Three 40 mm pivot pins on a lifting machine must neither turn nor slide out, yet a fitter must be able to free them with one hand tool. Each pin has a slot across one side where it leaves its boss. This part engages in that slot.

Measured from the pin's axis:
- the slot is 6 mm deep, so its flat lies 14 mm out; it is 6.4 mm wide and begins 0.2 mm below the boss's end face;
- the boss is 75 mm across, with two M8 threads in its end face, 25 mm out and 15 mm to either side;
- the pin itself carries the machine's load. This part sees only the pin's weight, about 3 kg at most, and friction that tries to turn it.

Outdoors, with mud and washing. 450 a year.

One flat plate can do both jobs. Its thickness fills the slot and stops the pin sliding; its straight edge lies along the slot's flat and stops it turning. Two M8 screws hold it to the boss.

I cut it by laser from 6 mm S355, which leaves 0.4 mm in the slot, and have it zinc plated against the wet. The straight edge is 14.2 mm from the pin's axis, 0.2 mm off the flat, so the plate slides in without force. The edge is 50 mm long, more than the slot's 28.6 mm, so whichever way the pin tries to turn, one end of its flat meets the edge after about 0.8° and stops there.

The plate is 20.8 mm wide. The two 9 mm holes have 10 mm radii round them at the outer corners. It is symmetrical, so either face can lie on the boss, and the same plate serves all three pins.

The part in CadQuery (millimetres):

```python
"""Keeper 40."""

import cadquery as cq

THIN = 6
CLEAR = {3: 3.4, 4: 4.5, 5: 5.5, 6: 6.6, 8: 9, 10: 11, 12: 13.5, 16: 17.5, 20: 22}
KEEPERS = {30: (4, 6, (20, 11)), 40: (6, 8, (25, 15)), 50: (7, 8, (40, 22))}  # for each size of pin: depth of its slot, the keeper's screws and where they lie
KEEPER_PLAY = 0.2

diameter = 40

depth, screw, (x, y) = KEEPERS[diameter]
edge, rim = diameter / 2 - depth + KEEPER_PLAY, screw + 2
plate = (
    cq.Workplane("XY", origin=(edge, 0, 0))
    .box(x + rim - edge, 2 * (y + rim), THIN, centered=(False, True, False))
    .edges("|Z and <X")
    .fillet(3)
    .edges("|Z and >X")
    .fillet(rim)
    .faces(">Z")
    .workplane(origin=(0, 0, 0))
    .pushPoints([(x, -y), (x, y)])
    .hole(CLEAR[screw])
)

result = plate
```
